- Joins a drone's leg to its landing skid.
- Leg: tube of 25 mm outside diameter, coming down square to the skid. Its end stands 14 mm above the skid's axis, and it is never taken out.
- Skid: tube of 16 mm outside diameter with a 1 mm wall, running through. The workshop must be able to change it with hand tools.
- Ground: 14.5 mm below the skid's axis.
- Heavy landing: 84 N upward on the skid, shared by its two ends. The leg leans 16.5° sideways.
- Water that runs down inside the leg has to get out.
- Wet grass, mud, sun.
- 240 wanted each year.

One tube stays for good and the other must come out, so the part has a closed socket for the leg and clamping jaws for the skid.

Crossing bores, slits and screw lugs would take many set-ups to mill, and 240 a year don't pay for a mould with slides. Sintered PA12 gives the shape in one piece, and it is tough.

- Socket: 25.25 mm bore, 20 mm deep, with play for adhesive. Its wall is about 1.9 mm.
- Jaws: the skid's bore is 16.25 mm and 52 mm long. Slits 1.2 mm wide free a jaw at each end, from 16 mm off the centre. That is outside the socket, whose ring stays whole. One M3 screw closes each jaw.
- Underside: 10.25 mm below the skid's axis, clear of the ground.
- Drain: a 3 mm hole at the socket's floor, on the inboard side.
- Small lugs stiffen the outboard side.

The part in CadQuery (millimetres):

```python
"""T-piece. About the skid, which runs along y; +x is outboard. The leg is bonded in a closed socket; at each end a screw draws a jaw of its own onto the skid."""

import cadquery as cq

BOTH = (1, -1)
M3_FREE = 3.4
TUBE_D = 25
LEAD_IN = 0.4
SKID_D = 16
TEE_D, TEE_H, TEE_FLOOR, TEE_L, TEE_BOSS_D, TEE_SLIT = 29, 34, 14, 52, 20.5, 1.2
TEE_SCREW_Y, TEE_SCREW_Z, TEE_LUG = 20.5, 12.5, 15
TEE_JAW_Y, TEE_PLAY, TEE_DRAIN = 16, 0.25, 3  # the jaws begin beyond the socket


def mirrored(half):
    """An outline from its right half."""
    return [*half, *[(-x, y) for x, y in reversed(half)]]


def rounded(points, radius):
    return cq.Sketch().polygon([*points, points[0]]).vertices().fillet(radius)


def turned_part(profile):
    """A solid of revolution about z from its (radius, z) outline."""
    return cq.Workplane("XZ").polyline(profile).close().revolve(360, (0, 0, 0), (0, 1, 0))


def eased_bore(diameter, length):
    """The room for a tube, about z = 0, with a lead-in at both ends."""
    r, half = diameter / 2, length / 2
    return turned_part([(0, -half), (r + LEAD_IN, -half), (r, LEAD_IN - half), (r, half - LEAD_IN), (r + LEAD_IN, half), (0, half)])


def along_x(length):
    """A workplane from which an extrusion of this length is centred on x = 0."""
    return cq.Workplane("YZ", origin=(-length / 2, 0, 0))


seat = (TUBE_D + TEE_PLAY) / 2
screws = [(s * TEE_SCREW_Y, TEE_SCREW_Z) for s in BOTH]

tee = turned_part([(0, 0), (TEE_BOSS_D / 2 - 1, 0), (TEE_D / 2, TEE_FLOOR - 1), (TEE_D / 2, TEE_H - 0.6), (TEE_D / 2 - 0.6, TEE_H), (0, TEE_H)])
tee = tee.union(cq.Workplane("XZ", origin=(0, TEE_L / 2, 0)).circle(TEE_BOSS_D / 2).extrude(TEE_L))
web = rounded(mirrored([(TEE_L / 2 - 1, 0), (TEE_L / 2 - 1, TEE_SCREW_Z + 3), (TEE_D / 2 - 1, TEE_H - 3)]), 1)
tee = tee.union(along_x(9).placeSketch(web).extrude(9))
tee = tee.union(along_x(TEE_LUG).pushPoints(screws).circle(4).extrude(TEE_LUG))
for low, high in ((TEE_H - 9, TEE_H - 1), (TEE_FLOOR - 6, TEE_H - 14)):  # stiffening lugs on the outboard side
    tee = tee.union(cq.Workplane(origin=(0, 0, low)).box(TEE_D / 2 + 1.3, 8, high - low, centered=(False, True, False)))

tee = tee.cut(turned_part([(0, TEE_FLOOR), (seat, TEE_FLOOR), (seat, TEE_H - 0.6), (seat + 0.6, TEE_H), (0, TEE_H)]))
tee = tee.cut(eased_bore(SKID_D + TEE_PLAY, TEE_L).rotate((0, 0, 0), (1, 0, 0), 90))
tee = tee.cut(cq.Workplane("YZ", origin=(0, 0, TEE_FLOOR - 1)).circle(TEE_DRAIN / 2).extrude(-TEE_D))

# each jaw is slit from the outboard half and from the socket
slits = cq.Workplane("XY", origin=(0, 0, -SKID_D / 4))
tee = tee.cut(
    slits.pushPoints([((TEE_SLIT - TEE_D) / 2, s * (TEE_JAW_Y - TEE_SLIT / 2)) for s in BOTH])
    .rect(TEE_D, TEE_SLIT)
    .extrude(TEE_H + SKID_D)
)
tee = tee.cut(
    slits.pushPoints([(0, s * (TEE_JAW_Y + TEE_L / 2) / 2) for s in BOTH])
    .rect(TEE_SLIT, TEE_L / 2 - TEE_JAW_Y)
    .extrude(TEE_H + SKID_D)
)
tee = tee.cut(along_x(TEE_D).pushPoints(screws).circle(M3_FREE / 2).extrude(TEE_D))

result = tee
```
